Children program this toy robot with nine keys on its back. The keys work tactile switches on a circuit board, three by three, 12 mm apart. Heights are from the board's switch side. The switches' buttons end at 5.1 mm. The cover's inner face lies at 6.6 mm and its outer face at 8.4 mm, with a round 9 mm hole over each switch. Round the middle switch a square of 43 mm is free on the board.

The keys should be easy to find by touch, return by themselves, and keep crumbs off the switches. Nothing may come loose when the cover is taken off with a screwdriver and put back. One robot needs one set; 100,000 a year.

Nine loose buttons would fall out whenever the cover comes off. One silicone moulding joins them, seals the holes from behind and brings its own return spring.

It is a 40 mm square mat, 1 mm thick, with a skirt 1.3 mm thick that stands on the board. The mat lies against the cover's inner face, so the closed cover traps it. With the cover off, that no longer holds it: the keys sit loosely in their holes, and without a bond the whole mat drops out. So a line of neutral-cure silicone adhesive 1.5 mm wide runs round the mat, in the corner between its outer edge and the cover's inner face, and the mat comes off with the cover. Mat and adhesive together are 40 + 2 × 1.5 = 43 mm wide, as much as is free. None may lie between mat and cover: a film of 0.1 mm there would lower the plungers onto their switches. The mat is therefore laid into the cover first and the adhesive run round it afterwards. Until it has cured, the cover lies face down on supports that keep clear of the keys.

Each key is 8.4 mm across just under its bevelled top edge and a little wider below, which leaves about 0.2 mm all round in its hole. It stands 2 mm proud of the cover, enough to feel.

The keys are hollow, with 1.3 mm sides, so they stay soft and cure evenly. A 2.8 mm plunger in each one ends 0.1 mm above its switch. No switch is held down at rest, and a press acts almost at once.

The model, in build123d:

```python
"""Keypad. z = 0 is the circuit board's far side; its switch side, from which the brief counts heights, lies at z = BOARD_T."""

from math import cos, radians, tan
from build123d import *

WALL = 1.8
DRAFT = 1
PACK_BACK = 55
BOARD_T = 1.6
BOARD_Y = 45
KEY_PITCH, KEY_D, KEY_SWITCH_H, MAT_W = 12, 8.4, 5.1, 40
KEYS = [(KEY_PITCH * i, KEY_PITCH * j) for j in (1, 0, -1) for i in (-1, 0, 1)]


def spot(axis, u, v, level):
    return Vector(*{"x": (level, u, v), "y": (u, level, v), "z": (u, v, level)}[axis])


def slope(length, angle=DRAFT):
    return abs(length) * tan(radians(angle))


def rect(u0, u1, v0, v1, radius=0):
    return [(u0, v0, radius), (u1, v0, radius), (u1, v1, radius), (u0, v1, radius)]


def outline(axis, corners, level, inset=0):
    """The closed wire, with its sides moved in by inset: one number, or one for each side."""
    count = len(corners)
    points = [Vector(*corner[:2]) for corner in corners]
    insets = inset if isinstance(inset, (list, tuple)) else [inset] * count
    ways = [(points[(k + 1) % count] - points[k]).normalized() for k in range(count)]
    hand = 1 if sum(points[k - 1].cross(points[k]).Z for k in range(count)) > 0 else -1
    at = lambda point: spot(axis, point.X, point.Y, level)
    turns = []
    for k, corner in enumerate(corners):
        before, after = ways[k - 1], ways[k]
        bend = before.cross(after).Z * hand
        straight = Vector(-after.Y, after.X) * hand * insets[k]
        point = points[k] + ((after * insets[k - 1] - before * insets[k]) / bend if abs(bend) > 1e-6 else straight)
        if len(corner) < 3 or not corner[2]:
            turns.append([at(point)])
            continue
        radius = max(corner[2] - min(insets[k - 1], insets[k]) * (1 if bend > 0 else -1), 0.3)
        half = radians(before.get_angle(after)) / 2
        crown = point + (after - before).normalized() * radius * (1 / cos(half) - 1)
        turns.append([at(point - before * radius * tan(half)), at(crown), at(point + after * radius * tan(half))])
    edges = []
    for turn, following in zip(turns, turns[1:] + turns[:1]):
        edges += [Edge.make_three_point_arc(*turn)] if len(turn) == 3 else []
        edges.append(Edge.make_line(turn[-1], following[0]))
    return Wire(edges)


def stepped(axis, corners, *levels):
    """A ruled loft of one outline through levels (place on the axis, inset)."""
    return Solid.make_loft([outline(axis, corners, level, inset) for level, inset in levels], ruled=True)


def pad(axis, corners, start, end, draft=DRAFT, inset=0, edge=0):
    """An extrusion that narrows by its draft from start to end, where its edge may be broken."""
    taper = inset + slope(end - start, draft)
    if not draft and not edge:
        return Solid.extrude(Face(outline(axis, corners, start, inset)), spot(axis, 0, 0, end - start))
    if not edge:
        return stepped(axis, corners, (start, inset), (end, taper))
    return stepped(axis, corners, (start, inset), (end - edge * (1 if end > start else -1), taper), (end, taper + edge))


def turned(axis, at, *steps):
    """A revolved form through steps (place on the axis, diameter)."""
    u, v = at
    points = [spot(axis, u, v, steps[0][0]), *(spot(axis, u + d / 2, v, level) for level, d in steps), spot(axis, u, v, steps[-1][0])]
    return Solid.revolve(Face(Wire.make_polygon(points)), 360, Axis(spot(axis, u, v, 0), spot(axis, 0, 0, 1)))


def peg(axis, at, d, root, tip, draft=DRAFT, edge=0):
    """A round boss, or the core pin of a hole: d at its tip, wider at its root."""
    way = 1 if tip > root else -1
    end = [(tip - way * edge, d), (tip, d - 2 * edge)] if edge else [(tip, d)]
    return turned(axis, at, (root, d + 2 * slope(tip - root, draft)), *end)


CUT = Mode.SUBTRACT

mat, top = PACK_BACK - WALL - BOARD_Y - 1, PACK_BACK - BOARD_Y + 2
shape = rect(-MAT_W / 2, MAT_W / 2, -MAT_W / 2, MAT_W / 2, 3)
with BuildPart() as keypad:
    add(pad("z", shape, BOARD_T, mat + 1))  # its outer edge is bonded to the cover, its face stays free of adhesive
    add([peg("z", at, KEY_D, mat, top, 2, 0.6) for at in KEYS])
    add(pad("z", shape, BOARD_T, mat, inset=1.3), mode=CUT)
    add([peg("z", at, KEY_D - 2.6, mat, top - 1.6, 2) for at in KEYS], mode=CUT)
    add([peg("z", at, 2.8, top - 1, BOARD_T + KEY_SWITCH_H + 0.1) for at in KEYS])

result = keypad.part
```
